In a crossed roller bearing, each roller lies at right angles to the one before, and neighbours would rub where they meet. A separator goes between every two.

What it has to suit:
- rollers 5 mm in diameter and 4.8 mm long, on a 70 mm circle, with about 0.75 mm between neighbours at their closest;
- a raceway channel 5 × 5 mm in section, which curves with that circle;
- a round filling hole of 7.5 mm, through which it's fed by hand;
- grease, and slow rolling with only light pushing from roller to roller.

It mustn't touch the raceways with any rough spot. With 38 in each bearing and 12,000 bearings a year, we need 456,000.

At 456,000 a year, and with only light forces in grease, this is a small PA6 moulding.

It's a pad 4.6 mm square, which leaves 0.2 mm to each wall of the channel, and 1.6 mm thick. Each face has a saddle for its roller, and the two saddles are crossed at right angles like the rollers. Their radius is 2.7 mm, against 2.5 mm for the roller, so grease can get in. The web left between them is 0.66 mm at the centre, which fits the 0.75 mm gap.

The saddles are crowned lengthwise, so the rollers can tilt to follow the curve of the raceway. Corners of 1.2 mm radius bring the diagonal down to 5.5 mm, which passes the filling hole easily. They also stand back from the channel's corners, so the gate goes there and its stub can't touch a raceway. The mould parts through the web, with one saddle in each half.

CAD program (build123d, mm):

```python
"""Roller spacer. A pad with two crossed saddles, crowned so that the rollers can follow the curve of the raceway."""

from build123d import *

SPACER_W, SPACER_T, SPACER_CORNER, SPACER_WEB = 4.6, 1.6, 1.2, 0.66
SADDLE_R, SADDLE_CROWN = 2.7, 25

crown = SPACER_WEB / 2 + SADDLE_R - SADDLE_CROWN
with BuildPart() as spacer:
    with BuildSketch():
        RectangleRounded(SPACER_W, SPACER_W, SPACER_CORNER)
    extrude(amount=SPACER_T / 2, both=True)
    with Locations(Pos(0, 0, crown) * Rot(90, 0, 0), Pos(0, 0, -crown) * Rot(0, 90, 90)):
        Torus(SADDLE_CROWN, SADDLE_R, mode=Mode.SUBTRACT)

result = spacer.part
```
